This left palm joins five cord-driven digits to a forearm. Datum is the centre of the forearm's end face, a 2.5 mm rim round an oval recess 45 x 35 mm and 20 mm deep. Snap pins of 6 mm enter from palm and back, 10 mm in and 1 mm off centre toward the little finger, and catch behind a 3 mm wall. The hand leans 9° toward the little finger, rolled 12° with the thumb's side toward the back. Along it, toward thumb and back, the pivots are at 80/27/7, 80/5.5/8, 81/-14.7/6, 77/-34.3/3 and, for the thumb, 49/40/-23.5 mm. Fingers point 10 to 11° toward the thumb, with their backs rolled 8° the same way, and the index leans 6° toward the back; the thumb points 64° out of the palm, turned 52° toward the little finger, rolled 130° so that its back faces the wrist. The joints are rubber dumb-bells 8 mm wide, with 4.6 mm heads 18 mm apart. A screwed cover closes the finger joints on the palm side. A back plate has 4 mm pegs at 60/22 and 60/-19. Cords of 1 mm pull up to 75 N each toward the recess. Thirty a year.

Five cords at 75 N press the palm on the forearm with up to 375 N. The rim has 334 mm², so it sees only 1.1 MPa, and printed PLA is ample. The snap pins need not carry the grip.

The spigot is 44.6 x 34.6 mm and 19 mm long, a loose push fit. It is hollow, with the 3 mm wall that the pins catch behind, and the cords gather inside it. The body is hollowed behind the knuckles to save mass.

Each finger swings in a notch with a round bed at the back. The finger keyholes are split at the cover, so that links are laid in without force. The thumb's is open at the side, where nothing blocks it. Every cord has a 2.4 mm tunnel; the thumb's turns toward the wrist on a 10 mm radius, so that the cord meets no sharp corner.

I print it upright on the spigot, which lets the tunnels and the fingers' keyholes form without support. Three places need it. The shoulder round the spigot hangs 19 mm above the bed and stands out 3.5 mm or more all round; it bears on the rim, so it is trimmed flat afterwards. The thumb's keyhole lies nearly level, and its support comes out through the open side. The roof of the hollow behind the knuckles slopes only 35° from level, short of the 45° that prints unheld; its support is broken out through the spigot.

The part in CadQuery (millimetres):

```python
"""Palm.

Origin in the centre of the forearm's end face, X toward the forearm, so that the digits lie toward -X.
In the hand's own frame Y runs toward the thumb and Z toward the back. WRIST_X and WRIST_PIN_AT are measured from the elbow.
"""

import math
import cadquery as cq

GLUE = 0.2  # bond line, and the play of pieces that are pushed together
PLAY = 0.3  # printed pieces that slide or turn
DOWEL_D = 4  # printed pegs that locate glued pieces
FAR = 120  # reach of cutting tools
WRIST_X, COLLAR_L = -278, 20
NOSE = (25, 20)  # outer half axes of the forearm's rim
NOSE_WALL = 2.5
WRIST_PIN_AT = (-268, -1)
WRIST_PIN_D = 6
# set on the wrist, turned over and toward the little finger
HAND = cq.Location((0, 0, 0), (1, 0, 0), 12) * cq.Location((0, 0, 0), (0, 0, 1), 9)
PALM = [(-96, -39, 41, -4, 9), (-80, -42, 43, -10, 14), (-64, -41, 42, -15, 17), (-48, -37, 39, -18, 19),
        (-32, -34, 35.5, -20, 20.5), (-16, -31, 32, -21, 21), (0, -28, 28, -21, 21), (16, -26, 25, -20, 20)]
PALM_FULL, PALM_WALL = 2.8, 3.5
KNUCKLE_LINE = [(20, 60), (-62, 60), (-76, 43), (-84, 42), (-87, 18), (-86, -3), (-83, -24), (-75, -36), (-73, -50), (20, -50)]
PALM_ROOM = [(-9, 30), (-35, 30), (-55, 0), (-35, -30), (-9, -30)]
COVER_X, COVER_Y, COVER_Z, COVER_BACK = -58, (-50, 33), -6, 3.5
COVER_SCREWS, COVER_SEAT = [(-63, 12.5), (-62.5, -25)], -9.5
COVER_SCREW_L = 13
COVER_PILOT = 2.3
MOUND = [(-58, 34, 45, -26, -15), (-54, 30, 50.5, -30, -9), (-48, 27, 54, -32, -4), (-41, 24, 53.5, -31, -1), (-31, 18, 47, -27, 0),
         (-20, 12, 39.5, -22, -1.5), (-8, 8, 29, -16, -2)]
HAND_PLATE_WAY = cq.Vector(0, math.sin(math.radians(12)), math.cos(math.radians(12)))  # it goes on leaning toward the thumb
PLATE_PEGS = [(-60, 22, 16.5), (-60, -19, 16.5)]
DIGITS = {
    "Thumb": dict(root=(-49, 40, -23.5), yaw=52, dip=64, roll=130, limit=30, wedge=60, width=20, back=7.5, lever=8),
    "Index": dict(root=(-80, 27, 7), yaw=-11, dip=-6, roll=-8, limit=45, wedge=65, width=18, back=5.8, lever=9),
    "Middle": dict(root=(-80, 5.5, 8), yaw=-11, dip=0, roll=-8, limit=65, wedge=65, width=17.5, back=5.8, lever=9),
    "Ring": dict(root=(-81, -14.7, 6), yaw=-10, dip=0, roll=-8, limit=65, wedge=65, width=16, back=5.8, lever=8),
    "Little": dict(root=(-77, -34.3, 3), yaw=-11, dip=0, roll=-8, limit=65, wedge=65, width=14.5, back=5.8, lever=6.5),
}
STOP_W, STOP_TOP, FACE_GAP = 7, 3.5, 0.1  # where a limit is less than the wedge, a nose in the middle of the wedge is the stop
FINGER_FULL = 2.3
TONGUE_Z = 2
TONGUE_BACK = 4.5
WEB_FOOT = 3
# dumb-bell of 85 Shore A, cut from rubber since no printer takes TPU
LINK_WEB, LINK_HEAD, LINK_SPAN, LINK_WIDTH, LINK_FREE = 3, 4.6, 18, 8, 10.5
BIAS = 2  # each keyhole leans so far toward the back: the links press the digits straight, and the cords hold them as they rest
LIP, LIP_RAMP, SIDE_WAY = 0.3, 2, 14  # a link slides in from the side, over this lip in the way of each head
FINGERS = ("Ring", "Little", "Middle", "Index")
CORD_BORE = 2
THUMB_TURN, THUMB_BEND, THUMB_INLET = (12.5, 0, -6), 10, (-26, 23, -5)  # the thumb's cord in the palm


def half_oval(x, mid, high, z0, z1, full):
    """Half a section across X, from z1 over mid + high to z0."""
    steps, points = 12, []
    for k in range(steps + 1):
        c, s = math.cos(k * math.pi / steps), math.sin(k * math.pi / steps)
        r = (abs(c) ** full + abs(s) ** full) ** (-1 / full)
        points.append(cq.Vector(x, mid + high * r * s, (z0 + z1) / 2 + (z1 - z0) / 2 * r * c))
    ways = [cq.Vector(0, way * high * math.pi / steps, 0) for way in (1, -1)]
    return cq.Edge.makeSpline(points, tangents=ways, parameters=list(range(steps + 1)), scale=False)


def oval(x, y0, y1, z0, z1, full):
    mid = (y0 + y1) / 2
    return cq.Wire.assembleEdges([half_oval(x, mid, y - mid, z0, z1, full) for y in (y1, y0)])


def palm_body(grow):
    return cq.Solid.makeLoft([oval(x, y0 - grow, y1 + grow, z0 - grow, z1 + grow, PALM_FULL) for x, y0, y1, z0, z1 in PALM])


def mound_body():
    """The ball of the thumb."""
    return cq.Solid.makeLoft([oval(*section, FINGER_FULL) for section in MOUND])


def prism(points, width):
    """A straight-edged outline in XZ, made as wide as this across Y."""
    return cq.Workplane("XZ", origin=(0, width / 2, 0)).polyline(points).close().extrude(width)


def rod(a, b, d):
    """A round bar from a to b."""
    way = cq.Vector(b) - cq.Vector(a)
    return cq.Solid.makeCylinder(d / 2, way.Length, cq.Vector(a), way)


def root_frame(digit):
    return (cq.Location(digit["root"])
            * cq.Location((0, 0, 0), (0, 0, 1), digit["yaw"])
            * cq.Location((0, 0, 0), (0, 1, 0), -digit["dip"])
            * cq.Location((0, 0, 0), (1, 0, 0), digit["roll"]))


def face_lean(digit):
    """How far the face that holds the cord's bore leans back from the joint."""
    return math.radians(digit["limit"] - digit["wedge"] / 2)


def cord_mouth(digit):
    """Where the cord leaves that face, from the pivot. Both mouths meet when the joint is on its stop."""
    lean = face_lean(digit)
    return cq.Vector(math.sin(lean), 0, -math.cos(lean)) * digit["lever"]


def link_pocket(open_side=True):
    """The keyhole that holds a link, with a mouth that flares for its web to bend. It is open toward -Y, where the link slides in."""
    half = LINK_WIDTH / 2 + GLUE
    pocket = (
        cq.Workplane("XZ", origin=(0, half, 0))
        .rect(LINK_SPAN, LINK_WEB).extrude(2 * half)
        .pushPoints([(-LINK_SPAN / 2, 0), (LINK_SPAN / 2, 0)]).circle(LINK_HEAD / 2).extrude(2 * half)
        .moveTo(0, 0).ellipse(LINK_FREE / math.sqrt(3), LINK_WEB).extrude(2 * half)
    )
    if open_side:
        pocket = pocket.union(cq.Workplane("XZ", origin=(0, -half, 0)).rect(LINK_SPAN, LINK_WEB).extrude(SIDE_WAY))
        for end in (-1, 1):
            x, r = end * LINK_SPAN / 2, LINK_HEAD / 2
            way_in = (
                cq.Workplane("XY")
                .polyline([(x, -half), (x + r - LIP, -half), (x + r + 0.1, -half - LIP_RAMP), (x + r + 0.1, -half - SIDE_WAY),
                           (x, -half - SIDE_WAY)])
                .close()
                .revolve(360, (x, 0, 0), (x, 1, 0))
            )
            pocket = pocket.union(way_in)
    return pocket


def stop_nose(digit):
    """What the nearer piece keeps in the middle of a wedge that is wider than the joint's limit."""
    reach, lean = 25, math.tan(face_lean(digit))
    return prism([(FACE_GAP + STOP_TOP * lean, -STOP_TOP), (FACE_GAP + reach * lean, -reach), (reach, -reach), (reach, -STOP_TOP)], STOP_W)


def joint_gap(digit, flare):
    """What the joint takes from the nearer piece: the backs meet when straight, the fronts at the limit."""
    reach, land = 50, digit["back"] - 1.8
    lean = math.tan(math.radians(digit["wedge"] / 2))
    points = [(0, land), (0, 1.5), (0.5, 0.8), (0.5, -0.5 / lean), (reach * lean, -reach), (-reach, -reach), (-reach, reach),
              (flare * (reach - land), reach)]
    return prism([(x + FACE_GAP, z) for x, z in points], FAR).cut(stop_nose(digit))


def knuckle_notch(digit):
    """The slot that a finger swings in, and the round bed of its tongue."""
    width, lean = digit["width"], math.tan(math.radians(digit["wedge"] / 2))
    notch = prism([(0.5, 20), (-20, 20), (-20, -25), (25 * lean, -25), (0.5, -0.5 / lean)], width + 0.8)
    # the webs between the knuckles stop short of the palm side
    notch = notch.union(prism([(WEB_FOOT * lean, -WEB_FOOT), (-20, -WEB_FOOT), (-20, -25), (25 * lean, -25)], width + 7))
    bed = cq.Workplane("XY", origin=(TONGUE_BACK + 1 - width / 2, 0, TONGUE_Z - 0.1)).circle(width / 2 - 0.4).extrude(20)
    notch = notch.union(bed)
    if digit["limit"] < digit["wedge"]:
        notch = notch.cut(stop_nose(digit))
    return notch


def cord_inlet(name):
    """Where a cord leaves its bore for the room inside the palm."""
    _, y, z = DIGITS[name]["root"]
    return cq.Vector(THUMB_INLET) if name == "Thumb" else cq.Vector(-36, 0.72 * y, z - 6)


def cord_tunnel(name):
    """A cord's way through the palm, from its digit; the thumb's turns toward the wrist behind its link."""
    frame = root_frame(DIGITS[name])
    stations = [cord_mouth(DIGITS[name])]
    if name == "Thumb":
        stations.append(cq.Vector(THUMB_TURN))
    points = [cq.Vector((frame * cq.Location(p)).toTuple()[0]) for p in stations] + [cord_inlet(name)]
    way = (points[1] - points[0]).normalized()
    points[0] = points[0] - way * 3
    path = cq.Wire.makePolygon(points)
    if name == "Thumb":
        path = path.fillet(THUMB_BEND)
    return cq.Solid.sweep(cq.Wire.makeCircle(CORD_BORE / 2 + 0.2, points[0], way), [], path)


def plate_pegs(play):
    return [rod(cq.Vector(top) - HAND_PLATE_WAY * (2 + 2 * play), cq.Vector(top) + HAND_PLATE_WAY * 1.2, DOWEL_D + 2 * play)
            for top in PLATE_PEGS]


def whole_palm():
    """Palm and knuckle cover as one, in the hand's frame."""
    thumb = DIGITS["Thumb"]
    knuckles = cq.Sketch().polygon([*KNUCKLE_LINE, KNUCKLE_LINE[0]]).vertices().fillet(3)
    hand = cq.Workplane(obj=palm_body(0)).intersect(
        cq.Workplane("XY", origin=(0, 0, -FAR)).placeSketch(knuckles).extrude(2 * FAR)
    )
    hand = hand.union(cq.Workplane(obj=mound_body()).cut(joint_gap(thumb, flare=0.2).val().moved(root_frame(thumb))))
    hand = hand.cut(prism(PALM_ROOM, 2 * FAR).intersect(cq.Workplane(obj=palm_body(-PALM_WALL))))
    for name, digit in DIGITS.items():
        frame = root_frame(digit)
        if name != "Thumb":
            hand = hand.cut(knuckle_notch(digit).val().moved(frame))
        hand = hand.cut(link_pocket(name == "Thumb").val().moved(frame * cq.Location((0, 0, 0), (0, 1, 0), BIAS)))
        hand = hand.cut(cord_tunnel(name))
    for peg in plate_pegs(GLUE):
        hand = hand.cut(peg)
    return hand


def cover_room():
    """The part of the palm that is the cover: a slab, and a post up to the middle of each knuckle's link."""
    y0, y1 = COVER_Y
    room = cq.Workplane("XY").box(FAR, y1 - y0, FAR, centered=False).translate((COVER_X - FAR, y0, COVER_Z - FAR))
    half = LINK_WIDTH / 2 + PLAY + GLUE
    back = LINK_SPAN / 2 + LINK_HEAD / 2 + COVER_BACK
    for name in FINGERS:  # the little finger's post runs out to the side of the hand
        width = FAR if name == "Little" else 2 * half
        post = cq.Workplane("XY").box(FAR, width, 20, centered=False).translate((back - FAR, half - width, -20))
        room = room.union(cq.Workplane(obj=post.val().moved(root_frame(DIGITS[name]))))
    return room


spigot = [r - NOSE_WALL - GLUE for r in NOSE]

palm = whole_palm().cut(cover_room())
for x, y in COVER_SCREWS:
    palm = palm.cut(rod((x, y, COVER_SEAT), (x, y, COVER_SEAT + COVER_SCREW_L + 1.5), COVER_PILOT))
palm = cq.Workplane(obj=palm.val().moved(HAND))
palm = palm.cut(cq.Workplane("XY").box(FAR, 2 * FAR, 2 * FAR, centered=(False, True, True)))

collar = cq.Workplane("YZ").ellipse(*spigot).extrude(COLLAR_L - 1).faces(">X").edges().chamfer(0.6)
palm = palm.union(collar)
palm = palm.cut(cq.Workplane("YZ", origin=(-14, 0, 0)).ellipse(*(r - 3 for r in spigot)).extrude(FAR))

pin_x, pin_y = WRIST_PIN_AT[0] - WRIST_X, WRIST_PIN_AT[1]
palm = palm.cut(rod((pin_x, pin_y, -FAR), (pin_x, pin_y, FAR), WRIST_PIN_D + 2 * GLUE))

result = palm
```
